Two of these, one on each side, hold up the top plate from which a robot's lifting screw hangs, so 400 are needed a year. Heights are from the deck and distances from the tool shaft's axis: the top plate's underside is 471 mm up; the screw's line is 85 mm behind and brings up to 1,200 N on the pair; both plates have a 6 mm dowel at 129 mm, with M6 screws at 114 and 172 mm in the deck and at 114 and 144 mm in the top plate. The part may stand from 44.5 to 57 mm off the middle plane, the lift's carriage passes ahead of 80 mm, the cover's back wall is at 153.5 mm from 214 mm up and takes M4 screws at 243 and 433 mm, and a cover stud (M5) sits at 166 mm, 32 mm up.

The top plate has to stand square over the deck, so what counts is two parallel ends 471 mm apart. The part is laser-cut a little large from 12 mm aluminium plate and milled round its edge; screws and dowels go into the ends. It has no hand, so one part serves both sides.

Above, it is 49.5 mm deep, from 104 mm to the cover's back wall. At the foot a heel runs back to 182 mm, which puts the deck screws 58 mm apart and gives the M5 stud its place.

The screw's line is 44 mm ahead of the upright's middle, so each takes 600 N and 26 N m. At a slot, where 20 mm of the depth is gone, that is about 7 MPa. The four 60 × 20 mm slots save 0.14 kg far out on the arm.

CAD program (CadQuery, mm):

```python
"""Upright, lying flat: x runs back from the tool shaft's axis, y up from the deck's top, z through the thickness.
DECK_Z, TOP_Z, BACK_SCREW_Z and the height in FRAME_SCREW count from the arm's underside, 87 mm below the deck's top."""

import cadquery as cq

STROKE, STROKE_UP = 400, 22
OVERTRAVEL = 2  # from each end of the stroke to its buffer
SHEET = 1.5
DECK_Z = 75
DECK_T = 12
UPRIGHT_T, UPRIGHT_FRONT, UPRIGHT_HEEL, HEEL_H, HEEL_RUN = 12, 104, 182, 52, 120
UPRIGHT_SCREW_X, UPRIGHT_HEEL_SCREW_X, UPRIGHT_DOWEL_X, UPRIGHT_WINDOW = (114, 144), 172, 129, (60, 20)
TOP_BUFFER, BUFFER_SEAT, ROD_BUFFER = (42, 60, 15), (60.2, 2), (18, 30, 24)
BRIDGE_T = 30
TOWER_REAR = 155
FRAME_SCREW = (166, 119)
BACK_SCREW_Z = (330, 520)
DECK_TOP = DECK_Z + DECK_T
BRIDGE_LOW = DECK_TOP + ROD_BUFFER[2]
LIFT_LOW, LIFT_HIGH = STROKE_UP - STROKE - OVERTRAVEL, STROKE_UP + OVERTRAVEL
BRIDGE_Z = BRIDGE_LOW - LIFT_LOW
TOP_Z = BRIDGE_Z + LIFT_HIGH + BRIDGE_T + TOP_BUFFER[2] - BUFFER_SEAT[1]
UPRIGHT_H = TOP_Z - DECK_TOP
UPRIGHT_REAR = TOWER_REAR - SHEET
PITCH = {4: 0.7, 6: 1}
CORE = {4: 3.3, 6: 5}


def tap(body, plane, points, size, depth):
    """Cuts blind tapped holes, each with its deeper core hole."""
    for d, length in [(size, depth + 2 * PITCH[size]), (CORE[size], depth + 4 * PITCH[size])]:
        body = body.copyWorkplane(plane).pushPoints(points).hole(d, length)
    return body


FOOT_SCREW_X = (UPRIGHT_SCREW_X[0], UPRIGHT_HEEL_SCREW_X)
UPRIGHT_WINDOWS = [((UPRIGHT_FRONT + UPRIGHT_REAR) / 2, y) for y in (105, 190, 300, 385)]

foot = cq.Workplane("XZ", origin=(0, 0, UPRIGHT_T / 2))
top = cq.Workplane("ZX", origin=(0, UPRIGHT_H, UPRIGHT_T / 2))  # local y runs along x
rear = cq.Workplane("YZ", origin=(UPRIGHT_REAR, 0, UPRIGHT_T / 2))
face = cq.Workplane("XY", origin=(0, 0, UPRIGHT_T))

part = (
    cq.Workplane("XY")
    .polyline([
        (UPRIGHT_FRONT, 0),
        (UPRIGHT_HEEL, 0),
        (UPRIGHT_HEEL, HEEL_H),
        (UPRIGHT_REAR, HEEL_H + HEEL_RUN),
        (UPRIGHT_REAR, UPRIGHT_H),
        (UPRIGHT_FRONT, UPRIGHT_H),
    ])
    .close()
    .extrude(UPRIGHT_T)
    .edges("|Z")
    .filter(lambda e: 1 < e.Center().y < UPRIGHT_H - 1)
    .fillet(30)
)
windows = cq.Workplane("XY").pushPoints(UPRIGHT_WINDOWS).slot2D(*UPRIGHT_WINDOW, 90).extrude(UPRIGHT_T)
part = part.cut(windows)

part = tap(part, foot, [(x, 0) for x in FOOT_SCREW_X], 6, 13)
part = tap(part, top, [(0, x) for x in UPRIGHT_SCREW_X], 6, 11)
part = part.copyWorkplane(foot).pushPoints([(UPRIGHT_DOWEL_X, 0)]).hole(6, 10 + 1)
part = part.copyWorkplane(top).pushPoints([(0, UPRIGHT_DOWEL_X)]).hole(6, 10 + 1)
part = tap(part, rear, [(z - DECK_TOP, 0) for z in BACK_SCREW_Z], 4, 8.5)
part = part.copyWorkplane(face).pushPoints([(FRAME_SCREW[0], FRAME_SCREW[1] - DECK_TOP)]).hole(5)

result = part
```
